The lid of a clear draw box slides between two raised legs, and something must keep it from lifting out. That is this part. Measure from the middle of the box's top rear edge, with y negative toward the front.

- It sits on a 4 mm high acrylic U, open at the rear: 150 mm wide and 228 mm long outside, with legs and crosspiece 10 mm wide.
- The lid runs inside that U. It is 129 mm wide with 0.5 mm of play each side, and its front edge is at y = -218 when shut.
- At least 3 mm of lid must stay covered at each side, wherever the lid lies in its play.
- A 120 mm hand hole centred at y = -150 must not be narrowed.
- Worst load: a lid drawn nearly out and pressed down pushes up with 96 N on each side, 30 mm from the rear edge.
- It should look clean from above. Yearly need: 200.

The hand hole and the lid between them fix the overhang. Legs 15 mm wide leave an opening of exactly 120 mm, so the hole is not narrowed. They stand 5 mm inside the U below, and with the lid pushed to one side they still cover 4 mm of its far edge.

Thickness comes from the 96 N lift. If 10 mm of lip carries it at the tip, the stress is 96 × 5 / (10 × 3² / 6) = 32 MPa in 3 mm acrylic, which breaks at about 70 MPa. At 2 mm it would be 72 MPa.

The part is laser cut from clear extruded sheet as one U, so no seam shows at the corners. Its outline matches the U below, 150 x 228 mm, and the two are set flush by their edges. Inside corners have a 1.5 mm radius against cracking. It is annealed before cementing, because laser-cut edges craze under solvent.

The model, in CadQuery:

```python
"""Guide cap. The origin is level with its underside, 4 mm above the middle of the box's top rear edge."""

import cadquery as cq

GUIDE_W = 150
GUIDE_L = 228
CAP_T = 3
CAP_LEG = 15
GUIDE_OUTER_R = 1
GUIDE_INNER_R = 1.5
leg = CAP_LEG
thickness = CAP_T

opening = (
    cq.Workplane("XY")
    .center(0, -(GUIDE_L - leg) / 2)
    .rect(GUIDE_W - 2 * leg, GUIDE_L - leg)
    .extrude(thickness)
)

result = (
    cq.Workplane("XY")
    .center(0, -GUIDE_L / 2)
    .rect(GUIDE_W, GUIDE_L)
    .extrude(thickness)
    .cut(opening)
    .edges("|Z")
    .edges("<<Y[1]")
    .fillet(GUIDE_INNER_R)
    .edges("|Z and (<Y or >Y)")
    .fillet(GUIDE_OUTER_R)
)
```
